The rotating brush of a robot vacuum is a plastic tube, 22 mm outside and 13.4 mm inside, with four keyways 3 mm wide that reach out to 9 mm radius and four T-slots that hold its strips and are open at the end. This part sits in the driven end and takes up to 0.12 N m from a 6 mm square shaft, which tapers to 5.8 mm and reaches 7.5 mm into the brush. To clean off hair, the owner swings the far end down while drawing the brush off the square. The need is 60,000 a year.

Acetal slides on the square without grease and springs enough for a press fit. The plug is 13.48 mm across for its first 2.2 mm, 0.08 mm over the tube's bore, and slimmer beyond, so it starts easily and grips only near the end.

Friction doesn't have to carry the torque. Two keys, 2.9 mm wide, reach 8.5 mm radius in the keyways and take about 8 N each (0.12 N m over two keys at 7.6 mm). A 23 mm flange, 1.5 mm thick, covers the tube's end, shuts the T-slots and keeps hair away from the drive.

The square hole is 6.2 mm with slight draft. Its first 5 mm flare at 9° to a 7.8 mm mouth, so that the brush can tilt as it comes off; the last 2.5 mm of the shaft do the driving. The part is moulded, with its gate on the inner end.

The part in build123d (millimetres):

```python
"""Roller socket."""

from math import radians, tan
from build123d import *

DRAFT = 1.0
RIB_DRAFT = 0.6
TIGHT = 0.04
LEAD_IN = 0.3
GRIP = 2.2
SQUARE = 6
IDLE_PIN = (3, 12)
IDLE_BUSH = (6, 6)
CORE_BORE = 13.4
SHIELD_D = 23
SHIELD_T = 1.5
PLUG_L = 9.5
ADD = Mode.ADD
CUT = Mode.SUBTRACT
ASIDE = Mode.PRIVATE


def outline(points, r=0, corners=None):
    """A polygon with all corners rounded, or those of the numbers given."""
    with BuildSketch() as s:
        twice_area = sum(a[0] * b[1] - a[1] * b[0] for a, b in zip(points, [*points[1:], points[0]]))
        Polygon(*(points if twice_area > 0 else points[::-1]), align=None)
        if r:
            fillet([s.vertices().sort_by_distance(points[k])[0] for k in corners] if corners else s.vertices(), r)
    return s.sketch


def rect(x0, x1, y0, y1, r=0):
    return outline([(x0, y0), (x1, y0), (x1, y1), (x0, y1)], r)


def centred(w, h, at=(0, 0), r=0):
    return rect(at[0] - w / 2, at[0] + w / 2, at[1] - h / 2, at[1] + h / 2, r)


def discs(d, *places):
    with BuildSketch() as s:
        with Locations(*(places or [(0, 0)])):
            Circle(d / 2)
    return s.sketch


def feature(solids, mode):
    if mode != ASIDE:
        add(solids, mode=mode)
    return solids[0] if len(solids) == 1 else Part(solids)


def pad(profile, start, end, draft=0, mode=ADD, on=Plane.XY):
    """Extrudes a profile along its plane's normal; the walls lean in by draft from start to end (out, if negative)."""
    base, way, solids = on.offset(start), on.z_dir * (1 if end > start else -1), []
    for face in profile.faces():
        solid = Solid.extrude(base * face, way * abs(end - start))
        if draft:
            solid = solid.draft([f for f in solid.faces() if abs(f.normal_at().dot(way)) < 0.5], Plane(base.origin, z_dir=way), draft)
        solids.append(solid)
    return feature(solids, mode)


def turned(section, *places, mode=ADD, on=Plane.XY):
    """Revolves a section of (radius, height) about the plane's normal, at each place."""
    solid = Solid.revolve(Plane.XZ * (outline(section) if isinstance(section, list) else section).faces()[0], 360, Axis.Z)
    return feature([on.location * Pos(*at) * solid for at in places or [(0, 0)]], mode)


def bore(d, mouth, end, *places, draft=0, on=Plane.XY):
    """Holes, d across at the mouth, with a lead-in."""
    lead, less = LEAD_IN if end > mouth else -LEAD_IN, abs(end - mouth) * tan(radians(draft))
    turned([(0, mouth), (d / 2 + LEAD_IN, mouth), (d / 2, mouth + lead), (d / 2 - less, end), (0, end)], *places, mode=CUT, on=on)


driven = True

r = CORE_BORE / 2 + TIGHT
with BuildPart() as plug:
    turned([(0, 0), (SHIELD_D / 2, 0), (SHIELD_D / 2, SHIELD_T), (r, SHIELD_T), (r, SHIELD_T + GRIP), (r - 0.06, PLUG_L - LEAD_IN), (r - 0.06 - LEAD_IN, PLUG_L), (0, PLUG_L)])
    if driven:
        pad(centred(2.9, 17), SHIELD_T, PLUG_L - 1, RIB_DRAFT)
        pad(centred(SQUARE + 0.2, SQUARE + 0.2, r=0.6), 0, PLUG_L, RIB_DRAFT, CUT)
        pad(centred(SQUARE + 1.8, SQUARE + 1.8, r=1.4), 0, 5, 9, CUT)  # flared, so that the roller tilts out of its frame
    else:
        bore(IDLE_BUSH[0] + TIGHT, 0, IDLE_BUSH[1], draft=RIB_DRAFT)  # not built here: the plug for the brush's other end, where the draft grips a bearing bush
        pad(discs(IDLE_PIN[0] + 1), IDLE_BUSH[1], PLUG_L, DRAFT, CUT)

result = plug.part
```
